Top deck of a drone's frame. It ties the heads of eight posts together and carries the flight electronics. Positions in mm from the rotor centre, x forward:

- Posts, M3 screws from above: (±52, ±32), (±30, ±46).
- Flight boards: M3 threads on a 30.5 square about the centre.
- Radio: M2.5 threads at (−140, 0), (−84, 0).
- Hull and cover screws from above: M2.5 threads at (−40, ±24), (6, ±31), (−62.5, ±35).
- Motor leads rise through grommets for 12 mm holes at (±29.7, ±29.7).
- A 2 mm hex key must reach clamp screws below at (±43.3, ±30.2).

At full thrust each arm pushes its two posts inward with 44 N. Stay between x −150 and 65 and within y ±55. It must be light, and stiff enough that the boards' gyros do not see it ring. Dry use, 20 a year.

Four arms push inward at the corners, and the plate has to hold them apart. A flat 1.21 mm sheet of 6061-T6 does that: 44 N spread over two posts is little for it. Laser cutting makes all the holes in one go.

The plate is 102 mm wide between the posts. Behind them it narrows to a 42 mm tongue that carries only the radio, and it ends at x −146. Seven windows save about 11 g; they lie clear of posts, nuts and grommets.

Twelve 4.2 mm holes take press nuts, because the sheet is too thin to tap. Hull screws can then go in from above with nobody holding a nut below. The clamp screws are reached through 3.5 mm holes, so an arm can be changed with the plate in place.

Whether the sheet rings at rotor speed can't be settled from its shape; the gyro board should stand on rubber, and that needs a test.

The part in FreeCAD (millimetres):

```python
"""Upper plate."""

import math
import FreeCAD as App
import Part
from FreeCAD import Vector

SIDES = (-1, 1)  # right, left
M3_HOLE = 3.4


def pairs(*spots):
    """Each spot on the right and on the left."""
    return [(x, side * y) for x, y in spots for side in SIDES]


def corners(length, width, x=0):
    return pairs((x - length / 2, width / 2), (x + length / 2, width / 2))


ARM_ANGLES = (-45, 135, 45, -135)  # rotors 1 to 4: front right, rear left, front left, rear right
TOP_SCREWS = pairs((-40, 24), (6, 31))
COVER_SCREWS = pairs((-62.5, 35))
PLATE_T = 1.21
POST_IN, POST_OUT = (52, 32), (30, 46)
POSTS = pairs(*[(end * x, y) for end in (-1, 1) for x, y in (POST_IN, POST_OUT)])
CLINCH_HOLE = 4.2
UPPER_OUTLINE = [(-146, 8), (-134, 21), (-84, 21), (-67, 41), (-52, 41), (-33, 51), (33, 51), (58, 35), (58, 26), (47, 21), (41, 10)]
UPPER_WINDOWS = [(0, 0, 20, 36), (-44, 0, 30, 32), (-112, 0, 40, 26), (-10, -38, 18, 14), (-10, 38, 18, 14), (17, -42, 10, 9), (17, 42, 10, 9)]
WIRE_R, WIRE_HOLE = 42, 12  # where the motor wires rise through the upper plate
STACK = corners(30.5, 30.5)
RADIO_X = -112
RADIO_EAR = 28
CLAMP_R = 52
CLAMP_Y = 9.3
CLAMP_KEY = 3.5
CLAMPS = [App.Rotation(Vector(0, 0, 1), angle).multVec(Vector(CLAMP_R, side * CLAMP_Y, 0)) for angle, side in zip(ARM_ANGLES, (1, 1, -1, -1))]  # on the side of the inner post


def round_corners(prism, radius):
    """Fillet the upright edges of a prism."""
    upright = [e for e in prism.Edges if e.BoundBox.XLength < 0.01 and e.BoundBox.YLength < 0.01]
    return prism.makeFillet(radius, upright)


def plate(outline, windows, holes, thickness):
    points = [Vector(x, -y, 0) for x, y in outline] + [Vector(x, y, 0) for x, y in reversed(outline)]
    profile = Part.Face(Part.makePolygon(points + points[:1]))
    blank = round_corners(profile.extrude(Vector(0, 0, thickness)), 3)
    cuts = []
    for x, y, length, width in windows:
        window = Part.makeBox(length, width, thickness, Vector(x - length / 2, y - width / 2, 0))
        cuts.append(round_corners(window, 4))
    for d, spots in holes:
        for x, y in spots:
            cuts.append(Part.makeCylinder(d / 2, thickness, Vector(x, y, 0)))
    return blank.cut(cuts)


RADIO_SCREWS = [(RADIO_X + end * RADIO_EAR, 0) for end in (-1, 1)]
WIRE_WAYS = corners(WIRE_R * math.sqrt(2), WIRE_R * math.sqrt(2))
UPPER_NUTS = TOP_SCREWS + COVER_SCREWS + RADIO_SCREWS

keys = [(at.x, at.y) for at in CLAMPS]  # the key reaches the spars' clamps through these
holes = [(M3_HOLE, POSTS), (CLINCH_HOLE, UPPER_NUTS + STACK), (WIRE_HOLE, WIRE_WAYS), (CLAMP_KEY, keys)]

result = plate(UPPER_OUTLINE, UPPER_WINDOWS, holes, PLATE_T)
Part.show(result)
```
